Above the circuit board of a robot joint, a support steadies the end of the hollow output shaft and carries the brake's solenoid and the wires. Measured from the joint's axis, it rests on four M3 standoffs at 49 mm radius, at 45° to the wire port. It holds a flanged ball bearing of 27 mm outside diameter on the axis, and a 13 mm solenoid with an M6 x 0.75 nose, 2.5 mm long, at 26.5 mm on the side away from the port. One wire bundle of about 4 mm is tied at 45.5 mm toward the port, running along the axis, another at 41 mm beside a standoff. Six plugs on the board, 33 to 36 mm out, must stay within reach. The solenoid pushes with 2 N; 9,000 a year.

Loads are a few newtons, so access shapes this piece more than strength. One stamping in 2 mm 5052-H32 holds bearing, solenoid and wires, and that alloy takes the bend.

A 36 mm disc round the bearing leaves a 4.5 mm rim, on which the bearing's flange rests. Four arms, 7.2 mm wide, run to the standoffs and leave the quarters between them open for the plugs. A full disc would cover them.

A fifth, wider arm carries the solenoid in a tapped hole. Two millimetres give 2.7 turns of its fine thread, enough for 2 N.

Toward the port a 4 mm wide tab turns up with a 2 mm inner radius, so a cable tie can hold wires that run along the axis. In one arm two 3 mm holes leave a 3 mm bridge for the second tie.

The part in FreeCAD (millimetres):

```python
"""Large rear plate."""

import math

import FreeCAD as App
import Part
from FreeCAD import Vector

SLIP = 0.02  # a side
BOARD_NOTCH = 43
POST_R = 49
POST_ANGLES = (45, 135, 225, 315)
REAR_BEARING_D = 27
STAR_R = 24.5
REAR_PLATE_T = 2
TIE_TAB_W, TIE_TAB_BEND, TIE_TAB_LEG = 4, 2, 4.5
TIE_BRIDGE_W, TIE_BRIDGE_HOLE = 3, 3
PIN_BESIDE = 2
SOLENOID_D, SOLENOID_NOSE = 13, 6

pin_r = STAR_R + PIN_BESIDE
tie_tab_end = BOARD_NOTCH + 0.5
tie_tab_bend = tie_tab_end - REAR_PLATE_T - TIE_TAB_BEND
tie_bridge_r = POST_R - 8


def circle_of(radius, angles):
    return [App.Rotation(Vector(0, 0, 1), a).multVec(Vector(radius, 0, 0)) for a in angles]


def tie_holes(radius, angle):
    """A cable tie goes through these, round wires that run square across the arm."""
    return circle_of(radius, [angle + 0])[:0] + [
        circle_of(radius + side * (TIE_BRIDGE_W + TIE_BRIDGE_HOLE) / 2, [angle])[0] for side in (1, -1)
    ]


def arm(length, width, angle):
    """An arm from the centre, with a round end."""
    r = width / 2
    a, b = Vector(0, -r, 0), Vector(length, -r, 0)
    c, d = Vector(length, r, 0), Vector(0, r, 0)
    wire = Part.Wire([
        Part.LineSegment(a, b).toShape(),
        Part.Arc(b, Vector(length + r, 0, 0), c).toShape(),
        Part.LineSegment(c, d).toShape(),
        Part.LineSegment(d, a).toShape(),
    ])
    solid = Part.Face(wire).extrude(Vector(0, 0, REAR_PLATE_T))
    return solid.rotated(Vector(0, 0, 0), Vector(0, 0, 1), angle)


def tie_tab():
    y = -TIE_TAB_W / 2
    outer_r = TIE_TAB_BEND + REAR_PLATE_T
    inner_end = tie_tab_end - REAR_PLATE_T
    top = outer_r + TIE_TAB_LEG
    k = math.sqrt(0.5)
    points = [
        Vector(0, y, 0),
        Vector(tie_tab_bend, y, 0),
        Vector(tie_tab_end, y, outer_r),
        Vector(tie_tab_end, y, top),
        Vector(inner_end, y, top),
        Vector(inner_end, y, outer_r),
        Vector(tie_tab_bend, y, REAR_PLATE_T),
        Vector(0, y, REAR_PLATE_T),
    ]
    outer_mid = Vector(tie_tab_bend + outer_r * k, y, outer_r - outer_r * k)
    inner_mid = Vector(tie_tab_bend + TIE_TAB_BEND * k, y, outer_r - TIE_TAB_BEND * k)
    wire = Part.Wire([
        Part.LineSegment(points[0], points[1]).toShape(),
        Part.Arc(points[1], outer_mid, points[2]).toShape(),
        Part.LineSegment(points[2], points[3]).toShape(),
        Part.LineSegment(points[3], points[4]).toShape(),
        Part.LineSegment(points[4], points[5]).toShape(),
        Part.Arc(points[5], inner_mid, points[6]).toShape(),
        Part.LineSegment(points[6], points[7]).toShape(),
        Part.LineSegment(points[7], points[0]).toShape(),
    ])
    return Part.Face(wire).extrude(Vector(0, TIE_TAB_W, 0))


plate = Part.makeCylinder(REAR_BEARING_D / 2 + 4.5, REAR_PLATE_T)
arms = [arm(POST_R, 7.2, angle) for angle in POST_ANGLES]
arms.append(arm(pin_r, SOLENOID_D + 1, 180))
plate = plate.multiFuse(arms + [tie_tab()]).removeSplitter()  # tab for a cable tie

holes = []
for places, d in (
    ([Vector(0, 0, 0)], REAR_BEARING_D + 2 * SLIP),
    (circle_of(POST_R, POST_ANGLES), 3.2),
    ([Vector(-pin_r, 0, 0)], SOLENOID_NOSE),
    (tie_holes(tie_bridge_r, POST_ANGLES[0]), TIE_BRIDGE_HOLE),
):
    for place in places:
        holes.append(Part.makeCylinder(d / 2, REAR_PLATE_T, place))

result = plate.cut(holes).removeSplitter()
Part.show(result)
```
